- Sets the friction of a hinge by squeezing a disc spring; adjusted once with a screwdriver, then sealed.
- Datum: top of the spring. All depths run down from it.
- Spring: 4.75 mm outside, 2.36 mm bore, 0.29 mm high when set, pushing back with 84 N.
- Below it is a cover with a 2.2 mm hole, from 0.29 to 0.89 mm.
- Thread in the brass post: M2 x 0.4 from 1.49 to 6.39 mm, with a 2.1 mm lead-in above.
- Past the thread's end 1.9 mm is free; another hinge slides by beyond that.
- The top is exposed to fingers and pocket cloth, and is in plain sight.
- 2,000 a year.

Stock screws rarely have a head this low and smooth, so I turn the screw from C360 rod and saw the slot. The load is light: 84 N on the 2.07 mm² stress area of an M2 thread is 41 MPa.

The head is 4.2 mm across, which covers the spring's 2.36 mm bore but stays inside its rim. It is 0.9 mm high at the crown and 0.4 mm at the edge, domed so that cloth slides over it. The slot is 0.5 mm wide and 0.55 mm deep.

The shank is 7 mm long. It fills all 4.9 mm of the post's thread, 2.4 diameters, and comes out 0.6 mm beyond, well inside the free 1.9 mm. The tip is domed too. The first 0.9 mm under the head is left unthreaded as run-out for the die; it lies within spring and cover.

CAD program (CadQuery, mm):

```python
"""Pivot screw."""

import math

import cadquery as cq

SCREW_D = 2
SCREW_L = 7
TIP_DOME = 0.4
HEAD_D, HEAD_EDGE, HEAD_H = 4.2, 0.4, 0.9
SLOT_W, SLOT = 0.5, 0.55


def dome_middle(radius, height):
    """Distance from the axis and depth below the apex, halfway along a dome's arc."""
    sphere_r = (radius**2 + height**2) / (2 * height)
    angle = math.atan2(height, radius)
    return sphere_r * math.sin(angle), sphere_r * (1 - math.cos(angle))


head_x, head_drop = dome_middle(HEAD_D / 2, HEAD_H - HEAD_EDGE)
tip_x, tip_rise = dome_middle(SCREW_D / 2, TIP_DOME)

screw = (
    cq.Workplane("XZ")
    .moveTo(0, HEAD_H)
    .threePointArc((head_x, HEAD_H - head_drop), (HEAD_D / 2, HEAD_EDGE))
    .lineTo(HEAD_D / 2, 0)
    .lineTo(SCREW_D / 2, 0)
    .lineTo(SCREW_D / 2, TIP_DOME - SCREW_L)
    .threePointArc((tip_x, tip_rise - SCREW_L), (0, -SCREW_L))
    .close()
    .revolve(360, (0, 0, 0), (0, 1, 0))
)

slot = cq.Workplane("XY", origin=(0, 0, HEAD_H)).box(2 * HEAD_D, SLOT_W, 2 * SLOT)

result = screw.cut(slot)
```
